Along each side of a drone's landing gear runs a level skid, which spreads the landing over two soft feet and adds spring of its own. Two leg joints, bored 16.1 mm and 44 mm long, grip it 55 mm either side of its middle. The feet have stretchy 15.5 mm bores and cover the last 92 mm at each end; the bottoms of their bores are 492 mm apart. In a hard landing each foot pushes up with as much as 750 N before other parts meet the floor. The skid must not stay bent. It is used outdoors on rough ground, and 120 are needed a year.

Each end is a cantilever. The foot's push is centred 200 mm from the middle and the joint ends at 77 mm, so the lever is 123 mm and the moment 750 × 0.123 = 92 N·m.

A 16 mm tube with a 2 mm wall has a section modulus of 275 mm³, which gives 335 MPa. That rules out 6061, which yields at 276 MPa. 7075-T6, with 503, springs back and keeps a reserve for uneven landings.

I leave the tube plain. A hole near the joints would weaken the most loaded place, and clamping joints and stretched-on feet need none. So the whole piece is drawn tube sawn to 492 mm, the same either way round.

The model, in build123d:

```python
"""Skid tube. It runs along x from one end at x = 0, so its middle lies at x = 246."""

from build123d import *

SKID_D = 16
SKID_WALL = 2
FOOT_END = 6
SKID_SPAN = 504
ON_BASE = (Align.CENTER, Align.CENTER, Align.MIN)
X = Vector(1, 0, 0)


def rod(at, way, d, length, mode=Mode.ADD):
    with Locations(Plane(at, z_dir=way)):
        Cylinder(d / 2, length, align=ON_BASE, mode=mode)


def hole(at, way, d, depth):
    rod(at, way, d, depth, Mode.SUBTRACT)


SKID_L = SKID_SPAN - 2 * FOOT_END
d = SKID_D
wall = SKID_WALL
length = SKID_L

with BuildPart() as piece:
    rod((0, 0, 0), X, d, length)
    hole((0, 0, 0), X, d - 2 * wall, length)

result = piece.part
```
